An oven's sheet-metal housing slides forward onto its front frame, and we want no screws along that front edge. Design a clip that sits inside the housing and holds the two sheets together: three on the roof and two on each side, 4,200 a year.

Measure from the housing's front edge and its inner face. The frame has a lip 1.5 mm thick that runs parallel to the housing, 0.5 mm away from it. The lip's free edge is 19 mm behind the front edge, and the inside of the frame's front wall is 1.5 mm behind it.

The clip must find the lip by itself, since nobody can see or reach it while the housing slides home. It has to let go again when the housing is pulled back for service. On the hinge side the insulation leaves a channel 35 mm wide and 5 mm deep for it, and a pillar, from 1.5 to 21.5 mm behind the front edge, stands 4.8 mm from the housing. On the roof soft glass wool felt lies 0.8 mm from the housing, with no channel. A few newtons of grip are enough.

The clip is a leaf spring: a foot spot welded to the housing, a step, and a tongue that slides under the frame's lip. It is laser cut from 0.8 mm stainless 304, 25 mm wide, and formed over a mandrel.

The foot is 16 mm long. The 3 mm step lifts the strip, and the tongue then slopes back toward the housing. Seated, its crest stands 1.7 mm from the housing and draws the 0.5 mm gap down to 0.2 mm. The tongue is formed 1° tighter than that, about 0.4 mm at the crest. The lip pushes the tongue away from the housing, so the strip bends from its spot welds, which sit in the middle of the foot. Over the 36 mm from there to the crest this gives 3 × 193,000 × 1.07 × 0.4 / 36³ = 5 N, at about 70 MPa, well within what 304 springs back from.

The crest rests 6 mm in from the lip's free edge. Beyond it the last 5 mm flare away by 1.5 mm, so the free mouth is about 2.7 mm wide and catches the lip unseen. The tip stands 4 mm from the housing and clears the pillar by 0.8 mm.

On the roof that tip, which stands 3.5 mm from the housing until it meets the lip, would dig 2.7 mm into the felt as the housing slides home, and pack fibres into the mouth. The roof's clips therefore need channels like the hinge side's, and the felt's designer is asked for three, 35 mm wide and 5 mm deep, one in line with each clip and along the felt's whole length. They leave the clip 5 mm on either side, and its seated tip 1.8 mm above the channel's floor.

CAD program (OpenSCAD, mm):

```openscad
// Housing clip. Its foot is spot welded inside the housing. As that slides home, the tongue rides under the front frame's lip and pinches the two sheets together.
// x = 0 is the foot's rear end, 57 mm behind the housing's front edge, and x runs forward; z = 0 is the housing's inner face.
// The tongue is drawn as it sits on the lip; it is formed 1° tighter.

$fn = 96;

FRAME_T = 1.5;
FRAME_PLAY = 0.5;

// the housing's clips
HOOK_T = 0.8;
HOOK_W = 25;
HOOK_FOOT = 16;
HOOK_STEP = 3;
HOOK_L = 44;
HOOK_FLARE = [5, 1.5];
CLIP_GRIP = 0.3;

foot = HOOK_T / 2;
crest = FRAME_PLAY + FRAME_T + foot - CLIP_GRIP;

path = [
    [0, foot],
    [HOOK_FOOT, foot],
    [HOOK_FOOT + HOOK_STEP, foot + HOOK_STEP],
    [HOOK_L, crest],
    [HOOK_L, crest] + HOOK_FLARE
];

function heading(a, b) = atan2(b[1] - a[1], b[0] - a[0]);
function along(h) = [cos(h), sin(h)];
function left(h) = [-sin(h), cos(h)];

// The path with its corners rounded to radius r, shifted to its left by d
function side(p, r, d) = let (n = len(p) - 1) [
    p[0] + d * left(heading(p[0], p[1])),
    for (i = [1 : n - 1])
        let (
            h = heading(p[i - 1], p[i]),
            turn = heading(p[i], p[i + 1]) - h,
            s = sign(turn),
            centre = p[i] - r * tan(abs(turn) / 2) * along(h) + s * r * left(h),
            steps = ceil(abs(turn) / 360 * $fn)
        )
        for (k = [0 : steps])
            centre + (d - s * r) * left(h + turn * k / steps),
    p[n] + d * left(heading(p[n - 1], p[n]))
];

function reversed(v) = [for (i = [len(v) - 1 : -1 : 0]) v[i]];

module strip(p, r, t) {
    polygon(concat(side(p, r, -t / 2), reversed(side(p, r, t / 2))));
}

module clip() {
    rotate([90, 0, 0])
        linear_extrude(height = HOOK_W, center = true)
            strip(path, r = HOOK_T + foot, t = HOOK_T);
}

clip();
```
